The body of a robot's left hand. 150 a year; no mould budget.

Datum: middle of the wrist face, z along the fingers, y out of the back.

- Wrist: a sleeve, 33 mm bore and 40 mm outside, with three radial 2.9 mm screws at z = −7, at 30°, 150° and 270° from +x toward +y.
- Four fingers, 16 mm wide, at x = ±10 and ±30, bend 85° toward −y. Shared 2 mm pins run across the hand at (y, z) = (0, 118) for the fingers, (−3.9, 114.5) for their links and (6, 76) for their actuators.
- Actuators: 12 × 11 × 32 mm, one behind each finger, swinging slightly; 200 N when stalled, which with the finger's link puts up to 325 N on the finger's pin.
- Thumb: a hub 20 mm long on a 2 mm pin parallel to z at x = −31, y = −9, centred on z = 28. Its actuator's pin is parallel, at x = 11, y = −3.
- A controller, 42 × 8 × 20 mm, at z = 50.
- A back cover closes the hand from y = 8.7, between z = 8 and 106, with four 2.9 mm screws at (x, z) = (22, 20), (−14, 14) and (±32, 57).

Five actuator bays, a controller and pins in two directions leave a body full of undercuts. Laser-sintered PA12 builds it in one piece.

The palm grows from 44 × 40 mm at the wrist to 86 mm wide at the knuckles and thins toward them. A 32.8 × 14 mm spigot enters the wrist's sleeve. Bays open to the back, so fingers and actuators drop in before the cover closes.

Finger slots are 16.5 mm wide, which leaves 3.5 mm lugs between them. At stall a lug takes about half of two fingers: 325 / (3.5 × 2) = 46 MPa on the pin. That is close to what sintered nylon stands, so stalls must be short and the fingers cannot be wider.

Sintered holes come out small, so the cross pins' holes are drilled to 2 mm from both sides. No drill reaches the middle lug or the thumb's pins; those holes are printed at 2.3 mm, and the thumb's pins are bonded. Both go in from the wrist, the actuator's through a 4 mm way. The tapping screws have 2.2 mm pilot holes.

The model, in CadQuery:

```python
"""Left palm."""

import math
import cadquery as cq

ADAPTER_NECK = 40
SPIGOT = 33
SPIGOT_LONG = 14
PALM_ROWS = ((0, 44, 40, 19), (11, 58, 38, 17), (26, 72, 37, 15), (60, 82, 34, 13), (100, 86, 27, 9), (130, 85, 20, 6))  # z, width, thickness, corner
KNUCKLE_Z = 118
KNUCKLE = 9
FINGER_PITCH = 20
FINGER = 16
PLAY = 0.25
FINGERS = (("index", 1.5, "Middle"), ("middle", 0.5, "Long"), ("ring", -0.5, "Middle"), ("little", -1.5, "Short"))
PIN = 2
PIN_SINTERED = 2.3
CRANK = 6
ANCHOR = (-3.9, -3.5)
ACTUATOR, ACTUATOR_NOSE, ROD = (12, 11, 32), 13, 3
ACTUATOR_PIVOT = (CRANK, -42)  # (y, z) from the knuckle: the case swings on a pin in line with its rod
BACK_Y, BACK_Z, BACK_SCREWS = 8.7, (8, 106), ((-22, 20), (14, 14), (-32, 57), (32, 57))
HAND_BOARD = (42, 8, 20)
HAND_BOARD_Z = 50
THUMB_AXIS = (31, -9, 28)
THUMB_HUB = 20


def even(rows, count, sizes):
    """Rows at even steps of their first few sizes, on fair curves along the given rows that never overshoot."""
    steps = [math.dist(a[:sizes], b[:sizes]) for a, b in zip(rows, rows[1:])]
    rates = [[(v - u) / h for u, v in zip(a, b)] for a, b, h in zip(rows, rows[1:], steps)]
    slopes = [rates[0], *([2 * p * q / (p + q) if p * q > 0 else 0 for p, q in zip(a, b)] for a, b in zip(rates, rates[1:])), rates[-1]]
    run, out = [sum(steps[:i]) for i in range(len(rows))], []
    for i in range(count):
        s = i * run[-1] / (count - 1)
        k = min(sum(r <= s for r in run), len(steps)) - 1
        t, h = (s - run[k]) / steps[k], steps[k]
        out.append([(1 + 2 * t) * (1 - t) ** 2 * a + t * (1 - t) ** 2 * h * p + t * t * (3 - 2 * t) * b + t * t * (t - 1) * h * q
                    for a, b, p, q in zip(rows[k], rows[k + 1], slopes[k], slopes[k + 1])])
    return [out[0], *([(a + 2 * b + c) / 4 for a, b, c in zip(*three)] for three in zip(out, out[1:], out[2:])), out[-1]]


def block(size, x, y, z):
    """A box centred on x, rising from y and z."""
    return cq.Workplane("XY", origin=(x, y, z)).box(*size, centered=(True, False, False))


def finger_room():
    """What the palm leaves free for one finger, or the thumb, and its actuator."""
    wide, high, long = ACTUATOR
    case = long + 5 * PLAY
    rod = ACTUATOR_NOSE + long + 8
    return (
        cq.Workplane("XY")
        .box(FINGER + 2 * PLAY, 60, 2 * (ACTUATOR_NOSE - 2))
        .union(block((wide + 2 * PLAY, 40, case), 0, CRANK - 3 - high / 2 - 2 * PLAY, 3 * PLAY - ACTUATOR_NOSE - case))
        .union(block((ROD + 1, 40, rod), 0, CRANK - 4.5, -rod))
    )


def knuckle_spots():
    """The pins of the first bone, of the coupling link and of the actuator."""
    return [(0, 0), ANCHOR, ACTUATOR_PIVOT]


def palm_skin():
    sections = []
    for z, wide, thick, corner in even(PALM_ROWS, 14, 1):
        x, y = wide / 2, thick / 2
        section = cq.Wire.makePolygon([(-x, -y, z), (x, -y, z), (x, y, z), (-x, y, z)], close=True)
        sections.append(section.fillet2D(corner, section.Vertices()))
    return cq.Workplane(obj=cq.Solid.makeLoft(sections))


def knuckle_pins(diameter, wide):
    """Pin holes across the knuckles, over that width."""
    return (
        cq.Workplane("YZ", origin=(0, 0, KNUCKLE_Z))
        .pushPoints(knuckle_spots())
        .circle(diameter / 2)
        .extrude(wide / 2, both=True)
    )


side = -1

thumb_x, thumb_y, thumb_z = side * THUMB_AXIS[0], THUMB_AXIS[1], THUMB_AXIS[2]
# Like a finger's knuckle, but lying across the palm.
swing = cq.Location((thumb_x, thumb_y, thumb_z), (0, 1, 0), side * 90)
lug = THUMB_AXIS[2] - THUMB_HUB / 2 - 7

spigot = cq.Workplane("XY").circle(SPIGOT / 2 - 0.1).extrude(-SPIGOT_LONG).faces("<Z").edges().chamfer(1)
thumb_lug = cq.Workplane("XY", origin=(thumb_x, thumb_y, lug)).circle(7).extrude(THUMB_HUB + 14)
palm = palm_skin().union(spigot).union(thumb_lug)

# round knuckles
knuckles = cq.Workplane("YZ", origin=(0, 0, KNUCKLE_Z)).ellipse(KNUCKLE + 4, KNUCKLE).extrude(50, both=True)
palm = palm.cut(block((100, 40, 20), 0, -20, KNUCKLE_Z).cut(knuckles))

palm = palm.cut(block((100, 20, BACK_Z[1] - BACK_Z[0]), 0, BACK_Y, BACK_Z[0]))
for _, column, _ in FINGERS:
    palm = palm.cut(finger_room().translate((side * column * FINGER_PITCH, 0, KNUCKLE_Z)))

hub_room = cq.Workplane("XY").box(THUMB_HUB + 2 * PLAY, 60, 2 * (ACTUATOR_NOSE - 2))
# notch for the thumb's wire
notch = cq.Workplane("XY", origin=(0, BACK_Y - THUMB_AXIS[1], -ACTUATOR_NOSE)).box(ACTUATOR[0] + 2 * PLAY, 13, 6)
for room in (finger_room(), hub_room, notch):
    palm = palm.cut(cq.Workplane(obj=room.val().moved(swing)))

board_high = HAND_BOARD[2] + 0.2
palm = palm.cut(block((HAND_BOARD[0] + 0.2, 20, board_high), 0, BACK_Y - HAND_BOARD[1], HAND_BOARD_Z - board_high / 2))
# room for the wires
palm = palm.cut(block((3 * FINGER_PITCH + 4, 20, 10), 0, CRANK - 4.5, HAND_BOARD_Z + 16 - 5))
palm = palm.cut(block((HAND_BOARD[0] - 4, 20, 12), 0, CRANK - 4.5, HAND_BOARD_Z + 16 - 12))

palm = palm.cut(knuckle_pins(PIN, PALM_ROWS[-2][1])).cut(knuckle_pins(PIN_SINTERED, FINGER_PITCH))

# From the wrist, the thumb's pivot and its actuator's. No drill reaches them, and their pins are bonded.
pivot = (thumb_x, thumb_y, thumb_z)
actuator_pivot = (side * (THUMB_AXIS[0] + ACTUATOR_PIVOT[1]), thumb_y + ACTUATOR_PIVOT[0], thumb_z)
for spot, reach in ((pivot, THUMB_HUB / 2 + 7), (actuator_pivot, 12.5)):
    palm = palm.cut(cq.Workplane("XY", origin=spot).circle(PIN_SINTERED / 2).extrude(reach, both=True))
# way in for the pin of the thumb's actuator
palm = palm.cut(
    cq.Workplane("XY", origin=(actuator_pivot[0], actuator_pivot[1], thumb_z - 12.5))
    .circle(PIN)
    .extrude(-(THUMB_AXIS[2] + SPIGOT_LONG))
)

back_screws = (
    cq.Workplane("XZ", origin=(0, BACK_Y + 2, 0))
    .pushPoints([(side * x, z) for x, z in BACK_SCREWS])
    .circle(2.2 / 2)
    .extrude(11)
)
palm = palm.cut(back_screws)
wrist_screw = cq.Workplane("YZ", origin=(ADAPTER_NECK / 2, 0, -SPIGOT_LONG / 2)).circle(2.2 / 2).extrude(-11)
for angle in (30, 150, 270):
    palm = palm.cut(wrist_screw.rotate((0, 0, 0), (0, 0, 1), angle))

result = palm
```
